This is the shell of a driven pallet roller. Its axis lies 504 above the floor and its top belongs at 545 when unloaded, within half a millimetre. Neighbouring rollers are 152.4 apart.

Along the axis, from the vehicle's centreline, the shell runs between the shoulders of two steel end pieces at -457 and +399. These are welded in and hold the bearings, whose centres are at ±455; their spigots are turned to suit the bore. One of them is a chain sprocket and brings up to 80 Nm.

A pallet stands on three lengthwise boards, at 0 and ±350. As it rolls off, its full 7.85 kN can rest on one roller, and with a warped pallet nearly all of it on the middle board. Damp, chilled air. Seven a vehicle, 420 a year.

Height fixes the diameter, and stock tube of 82.55 mm gives 545.3. What remains to choose is the wall.

If the middle board carries everything, the moment is 7850 x 910 / 4 = 1786 Nm. With a 2.5 mm wall the section modulus is 12 200 mm³ and the stress 146 MPa; a 1.5 mm wall would reach 235, the yield point of S235. Spread evenly over three boards the stress is only 71. The sag in the worst case is about 1.2 mm. The 80 Nm of drive add 3 MPa of shear.

The tube is sawn to 856 and left plain, since the end pieces bring all the fits. S235 welds without trouble. Zinc plating comes after welding, so that the seams are covered too.

CAD program (FreeCAD, mm):

```python
"""Roller tube. z runs along the roller, which lies level in the vehicle; the origin is on its axis, at the vehicle's centreline, and the sprocket's end is at +z."""

import FreeCAD as App
import Part
from FreeCAD import Vector

ROLLER_D = 82.55
ROLLER_WALL = 2.5
ROLLER_TUBE = (-457, 399)

ROLLER_BORE = ROLLER_D / 2 - ROLLER_WALL


def make_roller_tube():
    base = Vector(0, 0, ROLLER_TUBE[0])
    length = ROLLER_TUBE[1] - ROLLER_TUBE[0]
    tube = Part.makeCylinder(ROLLER_D / 2, length, base)
    bore = Part.makeCylinder(ROLLER_BORE, length, base)
    return tube.cut(bore)


result = make_roller_tube()
Part.show(result)
```
